Design the swinging arm of a window operator, 50,000 a year, for damp air. From the pivot centre, with x along the frame and y outward, the closed arm carries a roller at x 246.5, y 27 on a 4.94 mm rivet tail, and must run parallel behind a frame wall that fills y 13.5 to 16.5; it turns on a 6.94 mm pin. A 4 mm gear lies on its upper face, with three 4 mm holes on a 9 mm radius at −45°, 75° and 195°, and both slide between guides 7.8 mm apart with about 0.3 mm of play. It swings 115° anticlockwise between flat stops: closed, a face running at 45°, 19.5 mm from the pivot; open, one at 160°, 3.5 mm from it and beginning 20 mm out, both on the clockwise side. A jammed sash puts 120 N on the roller, square to the arm.

The guides leave 7.8 − 4 − 0.3 = 3.5 mm, so the arm is one flat plate of that thickness, blanked from C45 strip, phosphated and painted.

The two stops set the neck's edges 3.5 and 19.5 mm from the pivot, which makes it 16 mm wide. At 120 N the full moment is 29.8 N·m; over a section modulus of 149 mm³ that is 200 MPa, which unhardened C45 carries.

The neck leaves at 45° and bends into a straight run between y 19 and 35, 2.5 mm clear of the frame wall. The bend has radii of 6 and 22 mm, so the width carries round it.

A hub of 17 mm radius surrounds the rivet holes. It is tangent to the neck's outer edge, so it does not reach the closed stop before the neck does; on the other edge its throat ends 19 mm out, short of the open stop. The rivet holes are countersunk underneath, to keep that face flat for the guides. The pivot hole is 7.2 mm, clear of the pin, so that the gear's bore does the locating.

CAD program (OpenSCAD, mm):

```openscad
// Arm. The origin is the pivot, on the underside.

$fn = 96;
eps = 0.01;

ARM_W = 16;
ARM_T = 3.5;
ARM_L = 246.5;  // roller centre, from the pivot
ARM_OFFSET = 27;
NECK_ANGLE = 45;
NECK_R = 6;
NECK_OUTER = 19.5;
NECK_INNER = NECK_OUTER - ARM_W;  // the neck's two edges, from the pivot
ARM_HUB_R = 17;  // the hub is tangent to the neck's outer edge
ARM_HOLE = 7.2;
THROAT_R = 2;
GEAR_RIVET_D = 4;
GEAR_RIVET_SINK_D = 6.4;
RIVET_HOLE = 5;  // for the roller rivet's tail

// Where an edge of the arm's neck, offset from the pivot, crosses y.
function neck_x(offset, y) = y / tan(NECK_ANGLE) + offset / sin(NECK_ANGLE);

// Points along an arc, both ends included.
function arc(centre, r, from, to) =
    let (n = ceil($fn * abs(to - from) / 360))
    [for (i = [0:n])
        let (a = from + (to - from) * i / n)
        centre + r * [cos(a), sin(a)]];

module arm_blank() {
    bottom = ARM_OFFSET - ARM_W / 2;
    across = [cos(NECK_ANGLE - 90), sin(NECK_ANGLE - 90)];
    // both edges of the neck bend around one centre
    bend = [neck_x(NECK_OUTER + NECK_R, bottom - NECK_R), bottom - NECK_R];

    linear_extrude(ARM_T)
        // rounds the throat between the hub and the neck
        offset(r = -THROAT_R) offset(delta = THROAT_R)
            union() {
                polygon(concat(
                    [across * NECK_INNER, across * NECK_OUTER],
                    arc(bend, NECK_R, 90 + NECK_ANGLE, 90),
                    arc([ARM_L, ARM_OFFSET], ARM_W / 2, -90, 90),
                    arc(bend, NECK_R + ARM_W, 90, 90 + NECK_ANGLE)
                ));
                translate(across * (NECK_OUTER - ARM_HUB_R))
                    circle(r = ARM_HUB_R);
            }
}

module through_hole(d) {
    translate([0, 0, -eps])
        cylinder(d = d, h = ARM_T + 2 * eps);
}

// A rivet hole with a 90 degree countersink in the underside.
module sunk_hole() {
    through_hole(GEAR_RIVET_D);
    translate([0, 0, -eps])
        cylinder(
            d1 = GEAR_RIVET_SINK_D + 2 * eps,
            d2 = GEAR_RIVET_D,
            h = (GEAR_RIVET_SINK_D - GEAR_RIVET_D) / 2 + eps
        );
}

module arm() {
    difference() {
        arm_blank();

        through_hole(ARM_HOLE);
        translate([ARM_L, ARM_OFFSET, 0])
            through_hole(RIVET_HOLE);

        // the gear's rivets are sunk in the underside
        for (i = [0:2])
            rotate(NECK_ANGLE - 90 + i * 120)
                translate([9, 0, 0])
                    sunk_hole();
    }
}

arm();
```
